Datum: floor under the truck's load axle; x forward, z up.

- Lower front wall of an operator's cab, 1,420 mm wide, with a window above it.
- Stands on the cab floor at z = 440; the floor's front edge is at x = 226.
- The window leans forward 10° and its foot is at x = 312, z = 945. Four M5 screws hold its lower edge at y = ±210 and ±620, 45 mm up the slope.
- A load-carrying frame is bolted on in front, over two 30 mm uprights that are welded to the wall. Four M16 bolts pass through at y = ±240 and ±320, z = 655, with their heads on the wall's rear face. The uprights reach from z = 200 to 700, and the frame's rear face is at x = 256. The frame carries a rated load of 1,600 kg at x = 1,110, besides the arm, mast and forks. Behind each upright, at y = ±280, a 30 mm bracket stands on the floor and is welded to the wall's rear face up to z = 700, to take the pull.
- A moving arm passes outside. Its rearmost points are at x = 268 up to z = 802, at x = 290 from there to 850, and at x = 365 above.
- 150 a year.

The wall has to start at the floor's edge and end 86 mm further forward at the window, without touching the arm. One sheet with two bends does it.

It rises straight to z = 790, leans out at about 30° to the window's foot, then turns up to the window's 10° for an 80 mm lip. At z = 850 it is still about 29 mm behind the arm's lower rear face.

The sheet is 5 mm S235. 5 mm holds the window's M5 threads without inserts. The four bolt holes are 17.5 mm. Both bends have a 6 mm inner radius and run the full width, so the wall is laser cut flat and folded in two strokes.

Two slots 40 mm wide, at y = ±280 from the lower edge up to z = 705, let the brackets through to the uprights. Without them the pull would have to cross the sheet from the bolt heads to the brackets. The rated load alone gives 1,600 kg x 9.81 x 854 mm = 13.4 kN m, or 29 kN at the upper bolts, 455 mm above the uprights' lower end. Shared evenly, that is 7.4 kN on each side of a bracket. Over the 25 mm from bolt to bracket, with both ends held and about 100 mm of the sheet's height at work, it would bend the sheet to about 221 MPa, and S235 yields at 235. The arm, mast and forks come on top, and with the arm at one end the nearer upright takes most of the pull.

The brackets' designer is asked to make them 5 mm longer, to x = 226, so that they reach the uprights and are welded to them on both sides. The slotted wall must not be built with brackets of the present length: they would end 5 mm short of the uprights, touch neither them nor the wall, and take no pull. The slots leave 5 mm beside each bracket for these welds, and end 6 mm short of the bolt heads. With a 3.5 mm throat and the same 100 mm of height at work, the rated load, shared evenly, puts 14.7 kN / (2 x 3.5 mm x 100 mm) = 21 MPa on the welds, a tenth of what the sheet would see.

CAD program (CadQuery, mm):

```python
"""Front wall."""

import math
import cadquery as cq

CLEAR = {3: 3.4, 4: 4.5, 5: 5.5, 6: 6.6, 8: 9, 10: 11, 12: 13.5, 16: 17.5, 20: 22, 24: 25}

HALF_AXLE = 725
FLOOR_Z = 440
WALL_T = 5
CAB_FRONT = 226
SIDE_T = 15
CAB_HALF = HALF_AXLE - SIDE_T
WINDOW_FOOT, WINDOW_LEAN = (312, 945), 10
WINDOW_SPOTS = [(y, 45) for y in (-620, -210, 210, 620)]
UPRIGHT_Y = 280
FRAME_BOLTS = [(y, 655) for y in (-40, 40)]
BRACKET_SLOT = (40, 705)  # width and top; the brackets reach through to the uprights, with 5 beside them for the welds


def folded(points, thickness):
    """The front and rear corners of a sheet whose middle follows the points, with sharp bends."""
    leans = [math.atan2(q[0] - p[0], q[1] - p[1]) for p, q in zip(points, points[1:])]
    front, rear = [], []
    for (x, z), a, b in zip(points, leans[:1] + leans, leans + leans[-1:]):
        reach = thickness / 2 / math.cos((b - a) / 2)
        dx, dz = reach * math.cos((a + b) / 2), -reach * math.sin((a + b) / 2)
        front.append((x + dx, z + dz))
        rear.append((x - dx, z - dz))
    return front, rear


def bend(corner):
    """Selects the long edge at a corner of the section."""
    return cq.selectors.NearestToPointSelector((corner[0], 0, corner[1]))


def make_front_wall():
    x = CAB_FRONT - WALL_T / 2
    lean = math.radians(WINDOW_LEAN)
    lip = (WINDOW_FOOT[0] + 80 * math.sin(lean), WINDOW_FOOT[1] + 80 * math.cos(lean))

    # the folded sheet, bent with an inner radius of 6
    front, rear = folded([(x, FLOOR_Z), (x, 790), WINDOW_FOOT, lip], WALL_T)
    wall = (
        cq.Workplane("XZ")
        .polyline(front + rear[::-1])
        .close()
        .extrude(CAB_HALF, both=True)
        .edges(bend(front[1]) + bend(rear[2]))
        .fillet(6)
        .edges(bend(rear[1]) + bend(front[2]))
        .fillet(6 + WALL_T)
    )

    # window screws, square to the leaning lip
    window = cq.Plane(
        origin=(
            WINDOW_FOOT[0] + WALL_T / 2 * math.cos(lean),
            0,
            WINDOW_FOOT[1] - WALL_T / 2 * math.sin(lean),
        ),
        xDir=(0, 1, 0),
        normal=(math.cos(lean), 0, -math.sin(lean)),
    )
    wall = wall.cut(cq.Workplane(window).pushPoints(WINDOW_SPOTS).circle(5 / 2).extrude(-10))

    # frame bolts
    bolts = (
        cq.Workplane("YZ", origin=(x, 0, 0))
        .pushPoints([(side * UPRIGHT_Y + y, z) for side in (-1, 1) for y, z in FRAME_BOLTS])
        .circle(CLEAR[16] / 2)
        .extrude(WALL_T, both=True)
    )

    # bracket slots, open at the floor
    width, top = BRACKET_SLOT
    bottom = FLOOR_Z - 10
    slots = (
        cq.Workplane("YZ", origin=(x, 0, 0))
        .pushPoints([(y, (bottom + top) / 2) for y in (-UPRIGHT_Y, UPRIGHT_Y)])
        .rect(width, top - bottom)
        .extrude(WALL_T, both=True)
        .edges("|X")
        .fillet(5)
    )
    return wall.cut(bolts).cut(slots)


result = make_front_wall()
```
